- Input pinion of a one-stage planetary drive with a ratio of 8; its ring gear is fixed and has 84 teeth.
- Runs at up to 3,360 rpm and passes 2 N m at peak, in both directions, greased.
- Datum: front face of the pinion's support bearing, z forward.
- Support bearing: bore 4, inner ring 5.6 mm across, z −4 to 0. It must slide on by hand.
- Three planets: 36 teeth, module 0.4, 20°, profile shift −0.3, centre distance 9.6 mm, z −12.3 to −4.3. They are in place before the pinion enters from behind.
- Aluminium rotor hub: 4 mm bore from z −12.8 backward, at least 12 mm deep. The joint must not slip.
- 240 a year.

The ratio fixes the teeth: 1 + 84/12 = 8. A 12-tooth pinion would be undercut, so it gets a profile shift of +0.3, which the planets' −0.3 balances at the same centre distance.

At 2 N m each mesh carries 2 / 3 / 0.0024 = 280 N on very small flanks. That calls for a hard surface over a tough core, hence 16MnCr5, hobbed and case-hardened. The 4 mm shank sees 160 MPa in shear.

The tooth roots lie at 4.04 mm, just above the ground nose and shank. The teeth run from z −12.8 to −4, slightly past the planets, and their chamfered front edges find the gaps when the pinion goes in.

The nose is 3.99 mm for a sliding fit. The shank is 4.01 mm, with a straight knurl of 4.06 mm from z −18 to −14.3 that keys into the softer hub. It bites only 0.03 mm deep, and 2 N m is 1,000 N at the shank's surface, so the shank is bonded in as well.

CAD program (build123d, mm):

```python
"""Sun gear. Its nose slides into the 684, and the chamfered teeth find the planets."""

import math
from build123d import *

LEAD_IN = 0.4
SLIP_FIT = 0.01                   # play of a bearing ring that is pushed home by hand
MODULE = 0.4
SUN_TEETH = 12
SHIFT = 0.3
BACKLASH = 0.03
CARRIER_BACK = -4
SUN_SHAFT_D, SUN_PRESS, SUN_NOSE, SUN_ROOT, SUN_END = 4, 0.01, -0.3, -12.8, -23
SUN_KNURL_D, SUN_KNURL_Z = 4.06, (-18, -14.3)     # ground crests of a straight knurl, whose ridges aren't drawn


def polar(r, angle):
    return r * math.cos(math.radians(angle)), r * math.sin(math.radians(angle))


def half_section(points):
    """A closed outline of (radius, z), to revolve about Z."""
    with BuildSketch(Plane.XZ) as section:
        with BuildLine():
            Polyline(*points, close=True)
        make_face()
    return section.sketch


def flank(teeth, shift, thinning, radius):
    """Half the angle that a 20 degree involute tooth spans at a radius."""
    pitch, pressure = MODULE * teeth / 2, math.radians(20)
    roll = math.acos(min(1, pitch * math.cos(pressure) / radius))
    thickness = MODULE * (math.pi / 2 + 2 * shift * math.tan(pressure)) - thinning
    return math.degrees(thickness / (2 * pitch) + math.tan(pressure) - pressure - math.tan(roll) + roll)


def tooth_radii(teeth, shift, internal=False):
    """Inner and outer radius of the toothed outline."""
    middle = MODULE * (teeth / 2 + shift)
    return (middle - MODULE, middle + 1.25 * MODULE) if internal else (middle - 1.25 * MODULE, middle + MODULE)


def gear_outline(teeth, shift, internal=False):
    """Involute teeth with one on +X; for an internal gear, its opening with a tooth space on +X."""
    inner, outer = tooth_radii(teeth, shift, internal)
    start = max(inner, MODULE * teeth / 2 * math.cos(math.radians(20)))
    radii = (start, (start + outer) / 2, outer)
    spans = [flank(teeth, shift, -BACKLASH if internal else BACKLASH, r) for r in radii]
    edges = []
    for i in range(teeth):
        angle = 360 * i / teeth
        rise, fall = ([polar(r, angle + way * s) for r, s in zip(radii, spans)] for way in (-1, 1))
        feet = [polar(inner, angle + way * spans[0]) for way in (-1, 1)]
        edges += [Edge.make_three_point_arc(*rise), Edge.make_line(rise[2], fall[2]), Edge.make_three_point_arc(*fall),
                  Edge.make_line(feet[1], polar(inner, angle + 360 / teeth - spans[0]))]
        if start > inner:
            edges += [Edge.make_line(feet[0], rise[0]), Edge.make_line(fall[0], feet[1])]
    return Face(Wire(edges))


def sun_section():
    nose, shank, tip = (SUN_SHAFT_D - SLIP_FIT) / 2, (SUN_SHAFT_D + SUN_PRESS) / 2, tooth_radii(SUN_TEETH, SHIFT)[1]
    return [(0, SUN_NOSE), (nose - LEAD_IN, SUN_NOSE), (nose, SUN_NOSE - LEAD_IN), (nose, CARRIER_BACK),
            (tip - LEAD_IN, CARRIER_BACK), (tip, CARRIER_BACK - LEAD_IN), (tip, SUN_ROOT),
            (shank, SUN_ROOT), (shank, SUN_KNURL_Z[1]), (SUN_KNURL_D / 2, SUN_KNURL_Z[1]), (SUN_KNURL_D / 2, SUN_KNURL_Z[0]), (shank, SUN_KNURL_Z[0]),
            (shank, SUN_END + LEAD_IN), (shank - LEAD_IN, SUN_END), (0, SUN_END)]


with BuildPart() as sun:
    revolve(half_section(sun_section()), Axis.Z)
    with BuildSketch(Plane.XY.offset(SUN_ROOT)):
        Circle(SUN_SHAFT_D)
        add(gear_outline(SUN_TEETH, SHIFT), mode=Mode.SUBTRACT)
    extrude(amount=CARRIER_BACK - SUN_ROOT, mode=Mode.SUBTRACT)

result = sun.part
```
